- Covers the slide of a load port's docking stage, within reach of operators' hands. 400 a year.
- Datum: the bulkhead's front face, the stage's middle, and the tops of four M4 standoffs. These stand 148 mm either side, 116 and 296 mm before the bulkhead.
- A plate with the pod travels 70 mm, its underside 5 mm above the standoffs. Wherever it stands, it covers from 87 to 323 mm before the bulkhead, 324 mm wide.
- Its posts and sensors reach down through the hood. They sweep 129 mm either side, from 98 to 313 mm before the bulkhead.
- The screw heads on the hood are 2.2 mm high.
- In front a nose, 366 mm wide, ends 358.5 mm before the bulkhead; its top is 1.2 mm above the standoffs.
- Below, a cover of the same width begins 141 mm under the standoffs.
- The panel behind has an opening 372 mm wide.

The pod's plate runs 5 mm above the standoffs, and sheet and screw heads must both fit under it. With 1.2 mm sheet, 5 - 1.2 - 2.2 = 1.6 mm stays free. At that thickness steel is three times as stiff as aluminium, which suits a cover that hands lean on. I use DC01, laser cut and powder coated.

Two folds make a channel 366 mm wide and 141.7 high, flush with the nose and the lower cover. It is 357.5 mm long and leaves seams of 0.5 mm to nose, lower cover and bulkhead.

The window in its top has to clear everything that hangs from the moving plate, yet never show. At 268 x 225 mm it leaves 5 mm round the swept area, and at either end of the travel the plate still overlaps its edge by at least 5 mm. Four 4.5 mm holes take the screws.

The model, in OpenSCAD:

```openscad
// Stage hood. x = 0 is the stage's middle. y = 0 lies 236 mm before the bulkhead's front face, and y points toward it.
// z = 0 lies 21 mm above the standoffs' tops, at the feet of the pins that carry the pod.

$fn = 96;

CLEAR_4 = 4.5;
SHEET = 1.2;  // covers
SEAM = 0.5;
LOAD_HEIGHT = 900;  // SEMI E15.1: the pins' feet over the room's floor
FLOOR_GAP = 37;  // the frame's lower edge over that floor
LOAD_Z = LOAD_HEIGHT - FLOOR_GAP;
DOCK_STROKE = 70;
POD_FACE = 166;
BULKHEAD_T = 15;
FACE_Y = -BULKHEAD_T;
SEAM_Z = 701;
BODY_X = 183;
STAGE_Y = FACE_Y - POD_FACE - DOCK_STROKE;
STAGE_BACK = FACE_Y - STAGE_Y;
DECK_Z = SHEET - 21;
SKIRT_Z = SEAM_Z + SEAM - LOAD_Z;
NOSE_SEAM_Y = -122;
HOOD_WINDOW_X = 134;  // always under the dock plate
HOOD_WINDOW_Y = [-82, 143];
HOOD_SCREWS = [for (x = [-148, 148], y = [-60, 120]) [x, y]];
eps = 0.01;

// A section (x, z) with square lower corners and rounded upper ones.
module arch(half, bottom, top, radius) {
    hull() {
        translate([-half, bottom])
            square([2 * half, top - radius - bottom]);
        for (side = [-1, 1])
            translate([side * (half - radius), top - radius])
                circle(radius);
    }
}

// The section of the folded sheet; its inside radius is the sheet's thickness.
module folded() {
    difference() {
        arch(BODY_X, SKIRT_Z, DECK_Z, 2 * SHEET);
        arch(BODY_X - SHEET, SKIRT_Z - eps, DECK_Z - SHEET, SHEET);
    }
}

module span(us, vs, radius) {
    offset(r = radius)
        offset(delta = -radius)
            translate([us[0], vs[0]])
                square([us[1] - us[0], vs[1] - vs[0]]);
}

module hood() {
    difference() {
        translate([0, STAGE_BACK - SEAM, 0])
            rotate([90, 0, 0])
                linear_extrude(STAGE_BACK - SEAM - NOSE_SEAM_Y)
                    folded();

        translate([0, 0, DECK_Z - SHEET - eps])
            linear_extrude(SHEET + 2 * eps) {
                span([-HOOD_WINDOW_X, HOOD_WINDOW_X], HOOD_WINDOW_Y, 8);
                for (p = HOOD_SCREWS)
                    translate(p)
                        circle(d = CLEAR_4);
            }
    }
}

hood();
```
